Solenoid bolts lock the openings of a radiation cell. Each bolt is 8 mm thick and needs something on the moving door to catch. One part should serve both kinds of door; 120 are needed a year.

**Swinging port plug.** The part stands on the plug's inner face, which has an M8 thread for a screw 45 mm long. The bolt comes from the side. Its centre line is 25 mm from that face, and its tip stops 7.5 mm from the part's axis. Drawn, it goes back 12 mm. Opening the port pulls the part past the bolt toward the M8 thread's side, with up to 500 N.

**Shield door.** The part sits in a hole 14.2 mm wide and 31 mm deep in the door's lead edge. The bolt comes down along the part's axis, to 8.5 mm below that edge.

Both places are wiped with disinfectant.

One turned shape meets both cases: a neck with a flange and a bore right through. It comes from 304 bar, which stands the disinfectant.

The neck is 14 mm across, so it fits the door's hole and stays 0.5 mm clear of the bolt's tip at the port. It is 30 mm long. The bolt's far side lies at 25 + 4 = 29 mm, so the flange passes behind it with 1 mm to spare.

The flange is 26 mm across. The bolt overlaps it by 13 - 7.5 = 5.5 mm, and clears it by 6.5 mm when drawn. At 3 mm thick, 500 N about 3.3 mm out from the neck, on a strip only 8 mm wide, gives about 135 MPa, below yield.

The 9 mm bore passes the M8 screw at the port and receives the 8 mm bolt on the door. At 33 mm overall, 12 mm of the screw is left for the plug's thread.

CAD program (build123d, mm):

```python
"""Keeper. A guard lock's bolt drops behind its flange on a port, and into its bore on the shield door."""

from build123d import *

KEEPER = (14, 30, 26, 3)


def outline(points):
    """A sketch through (u, v) points; a third number rounds that corner, or chamfers it if negative."""
    with BuildSketch() as sketch:
        Polygon(*[p[:2] for p in points], align=None)
        for u, v, size in (p for p in points if len(p) == 3):
            corner = sketch.vertices().sort_by_distance((u, v, 0))[0]
            fillet(corner, size) if size > 0 else chamfer(corner, -size)
    return sketch.sketch


def turned(profile, mode=Mode.ADD):
    """Revolves (radius, z) points about Z."""
    revolve(Plane.XZ * outline(profile), Axis.Z, mode=mode)


neck, long, flange, thick = KEEPER
with BuildPart() as keeper:
    turned([(4.5, 0), (neck / 2, 0, -0.5), (neck / 2, long), (flange / 2, long), (flange / 2, long + thick, -0.5), (4.5, long + thick)])

result = keeper.part
```
